A small display lies face up on top of an indoor robot, and needs a frame that holds it down and covers its edges.

- Datum: the display's centre, on the upper face of its metal frame.
- The display's frame is 96 x 68 mm. Its glass, 89.4 x 59.4 mm with 2 mm corners, stands 2 mm above the datum and must bear no load.
- Foam underneath presses the display upward, lightly.
- Four tubular spacers, 6 mm across, end level with the datum at 53 mm to the sides and 36 mm fore and aft. M3 screws pass through them into the plate below.
- That plate is 124 x 88 mm. Do not overhang it.
- Four tabs on the display reach 40 mm fore and aft of the centre and should be covered.
- People touch it. One a year.

A flat frame does all of this, and laser cutting gives acrylic a smooth edge that people can touch. I cut it from 3 mm sheet, so the glass lies 1 mm below the top face and is shielded from a flat hand.

The window is 90 x 60 mm with 2 mm corners. It leaves 0.3 mm round the glass and bears on the display's metal frame, 3 mm wide at the sides and 4 mm fore and aft. The outside is 116 x 82 mm, which covers the tabs by 1 mm and stays inside the plate.

Acrylic cracks when a screw bears on the edge of its hole. The four holes are therefore 3.8 mm for M3. Over 106 mm and 20 degrees the sheet grows by about 0.15 mm, which that play takes up. It also lets the frame shift 0.4 mm either way, more than the 0.3 mm round the glass, so centre the window on the glass before tightening the screws. Their centres lie 5 mm from the outer edges, so 3.1 mm of material is left.

The model, in FreeCAD:

```python
"""Bezel."""

import FreeCAD as App
import Part
from FreeCAD import Vector

CLEAR = {2.5: 2.7, 3: 3.4, 4: 4.5, 5: 5.5}
BEZEL = (116, 82, 3)
WINDOW = (90, 60)
BEZEL_SCREWS = (106, 72)


def corners(w, d):
    return [(i * w / 2, j * d / 2) for i in (-1, 1) for j in (-1, 1)]


def drilled(shape, points, d, depth):
    holes = [Part.makeCylinder(d / 2, depth, Vector(x, y, 0)) for x, y in points]
    return shape.cut(holes)


def rounded_plate(w, d, r, height):
    plate = Part.makeBox(w, d, height, Vector(-w / 2, -d / 2, 0))
    uprights = [e for e in plate.Edges if abs(e.CenterOfMass.z - height / 2) < 1e-6]
    return plate.makeFillet(r, uprights)


BEZEL_HOLES = corners(*BEZEL_SCREWS)

t = BEZEL[2]
part = rounded_plate(*BEZEL[:2], 3, t)
part = part.cut(rounded_plate(*WINDOW, 2, t))
part = drilled(part, BEZEL_HOLES, CLEAR[3] + 0.4, t)

result = part
Part.show(result)
```
